Join a rover's fixed wheel axle to the end of its leg, 40 times a year. Taking the axle line and the leg's middle plane as datum, outboard positive, the axle is 20 mm across from 10 mm outward, has flats 16 mm apart from 1 to 10 mm, and is drawn against a 26 mm spacer at 21 mm by an M16 nut on a 30 mm washer at 0; the turning hub starts at 22 mm. The leg ends in a 22 mm stub, 20 mm long, with its shoulder 74 mm from the axle and an M5 set-screw seat 10 mm from that shoulder, outboard; two cables of 4 and 5 mm run from a plug over the nut into the leg, a 55 mm cover ring seats at −21 mm with four M2 screws on a 49 mm circle at 45° to the leg, and the wheel brings 206 N at 83 mm and 25 N m of motor torque.

The motor's 25 N m must not reach the nut, so the axle's flats sit in a slot 16.1 mm wide. They engage over 8 mm, and the pressure peaks at 25,000/(2 × 8 × 6²/3) = 130 MPa, which 6061-T6 stands. Above the slot a 20 mm bore, 12 mm deep, centres the axle.

The bracket is milled from a block 42 mm thick, which gives both seats at ±21 mm and stays 1 mm off the hub. Its round end is 55 mm across, like the cover ring. A 42 mm room on the inboard side leaves space round the nut.

The leg's stub goes into a 22 mm socket. From there a 20 mm bore runs on into the nut's room, so the cables never come outside. An M5 thread from the outboard face meets the stub's seat.

A pocket 9 mm deep takes weight out of the outboard face and leaves 2 mm over the cable bore.

The part in CadQuery (millimetres):

```python
"""Wheel bracket. Its x axis points up the leg."""

import math

import cadquery as cq

PITCH = {2: 0.4, 2.5: 0.45, 3: 0.5, 4: 0.7, 5: 0.8, 12: 1.75}

BLOCK_Z, BLOCK_END, NUT_Z = 21, 74, 0          # half the thickness of a wheel bracket, where it ends, and the floor under the axle's nut
AXLE_FLATS = 16
STUB_D = 22
STUB = 20
STUB_SCREW = 10
CAP_D = 55
CAP_SCREW_R = 24.5
BRACKET_H, BRACKET_SEAT_Z, BRACKET_SLOT = 45, NUT_Z + 9, (25, AXLE_FLATS + 0.1, 4.5)
NUT_ROOM, BRACKET_NOTCH, BRACKET_CABLE, BRACKET_WAY = 42, (51, 14, 4.5), 20, 56    # under the cover ring: room for the nut and the plug, and the way of its leads
BRACKET_POCKET = (33, 35, 9)
POCKET_WALL = 4


def bore(d, depth, x, z):
    """A plain hole, downward from a place on the x axis."""
    return cq.Workplane("XY", origin=(x, 0, z)).circle(d / 2).extrude(-depth)


def tapped(d, depth):
    """The blind tapped holes for the cap's screws and the drilled holes under them."""
    places = cq.Workplane("XY", origin=(0, 0, -BLOCK_Z)).polarArray(CAP_SCREW_R, 45, 360, 4)
    thread = places.circle(d / 2).extrude(depth)
    drilled = places.circle((d - PITCH[d]) / 2).extrude(depth + 3 * PITCH[d], combine=False)
    return thread, drilled


def rounded_block(length, width, radius, depth, x, z):
    """A block with rounded corners, downward from a place on the x axis."""
    return (
        cq.Workplane("XY", origin=(x, 0, z))
        .rect(length, width)
        .extrude(-depth)
        .edges("|Z")
        .fillet(radius)
    )


def socket(cable_d, cable_depth):
    """The socket for the leg's stub, and the way of the cable behind it."""
    mouth = cq.Workplane("YZ", origin=(BLOCK_END, 0, 0))
    stub = mouth.circle(STUB_D / 2).extrude(-(STUB + 0.5))
    cable = mouth.circle(cable_d / 2).extrude(-cable_depth)
    return stub.union(cable)


def bracket_outline():
    r, h, blend = CAP_D / 2, BRACKET_H / 2, 40
    blend_x = math.sqrt((r + blend) ** 2 - (h + blend) ** 2)
    arc_x = blend_x * r / (r + blend)
    arc_y = (h + blend) * r / (r + blend)
    return (
        cq.Workplane("XY", origin=(0, 0, -BLOCK_Z))
        .moveTo(BLOCK_END, -h)
        .lineTo(BLOCK_END, h)
        .lineTo(blend_x, h)
        .tangentArcPoint((arc_x, arc_y), relative=False)
        .threePointArc((-r, 0), (arc_x, -arc_y))
        .tangentArcPoint((blend_x, -h), relative=False)
        .close()
    )


bracket = bracket_outline().extrude(2 * BLOCK_Z).faces("<Z or >Z").edges().chamfer(0.8)

bracket = bracket.cut(bore(20, BLOCK_Z - BRACKET_SEAT_Z, 0, BLOCK_Z))
bracket = bracket.faces(">Z").edges("%CIRCLE").edges(cq.selectors.RadiusNthSelector(0)).chamfer(0.5)

# keys the axle by its flats
bracket = bracket.cut(rounded_block(*BRACKET_SLOT, 10, 0, BRACKET_SEAT_Z))

nut_room = bore(NUT_ROOM, 2 * BLOCK_Z, 0, NUT_Z).union(
    rounded_block(BRACKET_NOTCH[0] / 2, *BRACKET_NOTCH[1:], 2 * BLOCK_Z, BRACKET_NOTCH[0] / 4, NUT_Z)
)
bracket = bracket.cut(nut_room)

pocket_x = BLOCK_END - STUB - POCKET_WALL - BRACKET_POCKET[0] / 2
bracket = bracket.cut(rounded_block(*BRACKET_POCKET[:2], 7, BRACKET_POCKET[2], pocket_x, BLOCK_Z))

bracket = bracket.cut(socket(BRACKET_CABLE, BRACKET_WAY))
bracket = bracket.faces(">X").edges("%CIRCLE").chamfer(0.5)

bracket = bracket.cut(bore(5, BLOCK_Z - 5, BLOCK_END - STUB_SCREW, BLOCK_Z))

for holes in tapped(2, 7):
    bracket = bracket.cut(holes)

result = bracket
```
